The solar wings of a display satellite swing by hand through 90° and stay where they are left. Two hinges carry each wing; this is the moving half. Datum: the hinge pin. "Out" is away from the body, "forward" the way the wing folds.

- The pin is an M3 bolt. A hard-anodised aluminium fork and bush clamp the part with 700 N, in a gap of 7 mm before clamping.
- The fork's floor lies 5 mm inward of the pin. Screw heads stand on it from 10.6 mm forward and rearward of the pin.
- With the wing open, its front face lies 5 mm behind the pin and starts 6.5 mm out. M2 screws come through it at 16.5 and 26.5 mm out, reaching 3.5 mm past the face.
- The part must stop the wing at both ends of its travel.
- Each pair bears 10 N at 456 mm out, plus 1.4 N m of wing weight.
- 48 a year, indoors.

Brass rubs steadily on hard anodising, where bare aluminium could gall, so the leaf is milled from C360 bar, reamed, tapped and blackened. It is 6.5 mm wide, which leaves 0.5 mm in the gap before the springs close it.

A boss of 4.5 mm radius turns 0.5 mm clear of the fork's floor. Two flats, each from 5 to 9 mm off the pin, lie square to each other. One meets the floor with the wing open, the other with it folded, so no separate stop is needed. They end short of the screw heads.

The arm is 4 mm thick, lies on the wing's face and ends 30.5 mm out, beyond both M2 threads. Its weakest section is at the inner thread, where 4.5 × 4 mm remains. Each leaf carries about 2.9 N m there: 2,900 / (4.5 × 4² / 6) = 240 MPa, against roughly 300 MPa for half-hard bar. That is enough, but worth a bench test. Inside corners have 2.2 mm radii for the cutter.

The part in CadQuery (millimetres):

```python
"""Hinge leaf."""

import math

import cadquery as cq

HINGE_X = 5
HINGE_Z = 7.5
HINGE_BORE = 3.1
FORK_BASE = 2.5
LEAF_W, LEAF_T, LEAF_BOSS_R, LEAF_END = 6.5, 4, 4.5, 38
LEAF_STOP = (5, 9)  # the flats that meet the fork's floor, open and folded
LEAF_SCREWS = (24, 34)
MILL_R = 2.2  # inside corners of the milled fittings


def nearest(point):
    return cq.selectors.NearestToPointSelector((*point, 0))


drop, (near, far) = HINGE_Z - FORK_BASE, LEAF_STOP
back, front, end = -HINGE_X, LEAF_T - HINGE_X, LEAF_END - HINGE_Z
heel, throat = (back, LEAF_BOSS_R - 1), (front, far + LEAF_T)
boss_mid = LEAF_BOSS_R * math.sqrt(0.5)

leaf = (
    cq.Workplane("XY")
    .workplane(offset=-LEAF_W / 2)
    .polyline([(LEAF_BOSS_R, 0), (drop, near), (drop, far), throat, (front, end), (back, end), heel,
               (-far, -drop / 2), (-far, -drop), (-near, -drop), (0, -LEAF_BOSS_R)])
    .threePointArc((boss_mid, -boss_mid), (LEAF_BOSS_R, 0))
    .close()
    .extrude(LEAF_W)
    .edges(nearest(heel) + nearest(throat))
    .fillet(MILL_R)
)

leaf = leaf.faces(">Z").workplane(origin=(0, 0, 0)).hole(HINGE_BORE)

leaf = (
    leaf.copyWorkplane(cq.Workplane("YZ", origin=(front, 0, 0)))
    .pushPoints([(z - HINGE_Z, 0) for z in LEAF_SCREWS])
    .hole(2)  # M2
)

result = leaf
```
